Two range sensors warn a delivery robot of stairs, and each needs a bracket (600 a year) that hangs it under a floor plate and aims it 25 degrees below the horizontal from about 325 mm above the floor. The plate has two M3 tapped holes, 24 mm apart across the beam; a cover lies 25 mm below the plate, and the beam leaves through its slot, 28 mm wide and 38 long, centred 10 mm ahead of the holes. The sensor measures 36 x 12 x 8 mm, weighs 6 g and has two M3 threads in its back, 24 mm apart, and an error of one degree moves the spot that it watches by about 33 mm.

Aim matters here and load does not, so the bracket is one piece with one bend: 1.5 mm aluminium, 36 mm wide like the sensor.

The foot lies flat under the plate, 24 mm deep. The leg stands at 115 degrees to it, which points the sensor's face 25 degrees down. The foot reaches forward over the sensor, with its holes 17 mm ahead of the bend, so a driver reaches the screws from below past the sensor's front.

The leg is 20 mm long, with its holes 13 mm from the bend. The sensor's lowest corner then hangs about 21 mm under the plate, inside the 25 mm available, and the beam passes near the middle of the slot. All four holes are 3.4 mm. The bend angle is the dimension to inspect.

The model, in build123d:

```python
"""Sensor bracket. Hangs from z = 0, under the lower floor, and aims a stair sensor."""

import math
from build123d import *

STAIR_DIP = 25
STAIR_SENSOR = (36, 12, 8)
STAIR_SCREWS = 24
STAIR_T, STAIR_FOOT, STAIR_LEG, STAIR_FOOT_HOLE, STAIR_LEG_HOLE = 1.5, 24, 20, 17, 13
CLEAR = {3: 3.4, 4: 4.5, 6: 6.6, 8: 9}


def sind(angle):
    return math.sin(math.radians(angle))


def cosd(angle):
    return math.cos(math.radians(angle))


def beside(rows, t):
    """The line that runs t to the right of rows (u, v, radius), with concentric blends."""
    ways = [(Vector(b[:2]) - Vector(a[:2])).normalized() for a, b in zip(rows, rows[1:])]
    out = []
    for (u, v, radius), a, b in zip(rows, [ways[0], *ways], [*ways, ways[-1]]):
        shift = Vector(a.Y + b.Y, -a.X - b.X) * (t / (1 + a.dot(b)))
        out.append((u + shift.X, v + shift.Y, radius and radius + math.copysign(t, a.cross(b).Z)))
    return out


def bent_section(rows, t):
    """Section of bent sheet: rows (u, v, radius) give one face, and the metal lies t to their right."""
    with BuildSketch() as section:
        line = [*rows, *beside(rows, t)[::-1]]
        add(Face(Wire.make_polygon([row[:2] for row in line])))
        for u, v, radius in line:
            if radius:
                fillet(section.vertices().sort_by_distance((u, v, 0))[0], radius)
    return section.sketch


STAIR_EYE = Plane((0, STAIR_LEG_HOLE * sind(STAIR_DIP), -STAIR_LEG_HOLE * cosd(STAIR_DIP)), (1, 0, 0), (0, -cosd(STAIR_DIP), -sind(STAIR_DIP)))
STAIR_ROWS = [(-STAIR_FOOT, 0, 0), (0, 0, 2 * STAIR_T), (STAIR_LEG * sind(STAIR_DIP), -STAIR_LEG * cosd(STAIR_DIP), 0)]

with BuildPart() as bracket:
    with BuildSketch(Plane.YZ):
        add(bent_section(STAIR_ROWS, STAIR_T))
    extrude(amount=STAIR_SENSOR[0] / 2, both=True)
    with Locations(Pos(0, -STAIR_FOOT_HOLE), STAIR_EYE.location):
        with GridLocations(STAIR_SCREWS, 0, 2, 1):
            Cylinder(CLEAR[3] / 2, 4 * STAIR_T, mode=Mode.SUBTRACT)

result = bracket.part
```
